Three jaws slide radially in open slots in the top of a gripper's head. Something must close those slots from above and hold the jaws down.

Requirements, with heights from the head's top face and jaws at 0, 120 and 240°:
- The jaws' feet are 10 mm wide and run 0.03 mm below this face.
- Each foot carries an upright post. Closed, the post's inner face stands at radius 16.6 mm, with a 0.5 mm root radius; open, at 20.6 mm.
- An open jaw under load lifts the part's rim with 450 N. All three do so together.
- The further out the rim holds the feet, the less the jaws tip.
- M3 threads in the head: 9.5 mm out along each jaw's axis and 7.5 mm to both sides, six in all. Screw heads may not stand proud.
- Greased sliding, up to four cycles a second; 3,000 a year.

The underside is a guide, so it must be flat, hard and stiff. I choose 42CrMo4, turned and parted from bar, drilled, hardened, then ground underneath. That face stays bare; the others are nickel-plated.

The diameter is a contest between reach and clearance. At 32.4 mm the rim stops 0.4 mm short of the closed posts. The lower edge is broken by only 0.1 mm, because that edge does the holding. The upper edge has a 1 mm chamfer.

Three lifts of 450 N share six screws: 3 × 450/6 = 225 N each, before prying. The thickness of 3 mm takes a 90° countersink 6.6 mm across and still leaves 1.4 mm of straight hole under it. The heads of M3 countersunk screws then sit just below the surface. The 3.4 mm holes clear the feet, since their edges start 5.8 mm from each jaw's centre line.

CAD program (CadQuery, mm):

```python
"""Cover."""

from math import cos, radians, sin
import cadquery as cq

PORT_ANGLE = 30
JAW_ANGLES = (270, 30, 150)
M3_CLEAR = 3.4
COVER_D, COVER_T, COVER_EDGE = 32.4, 3, 1
COVER_UNDER_EDGE = 0.1  # small, since this rim holds the jaws down
COVER_SCREW_X, COVER_SCREW_Y = 9.5, 7.5  # along and beside each jaw
COUNTERSINK_D = 6.6


def turned(x, y, angle):
    """The point x, y, turned about the axis."""
    a = radians(angle)
    return x * cos(a) - y * sin(a), x * sin(a) + y * cos(a)


COVER_SCREWS = [turned(COVER_SCREW_X, side * COVER_SCREW_Y, a - PORT_ANGLE) for a in JAW_ANGLES for side in (-1, 1)]

cover = (
    cq.Workplane("XY")
    .circle(COVER_D / 2)
    .extrude(COVER_T)
    .faces(">Z")
    .edges()
    .chamfer(COVER_EDGE)
    .faces("<Z")
    .edges()
    .chamfer(COVER_UNDER_EDGE)
    .faces(">Z")
    .workplane()
    .pushPoints(COVER_SCREWS)
    .cskHole(M3_CLEAR, COUNTERSINK_D, 90)
)

result = cover
```
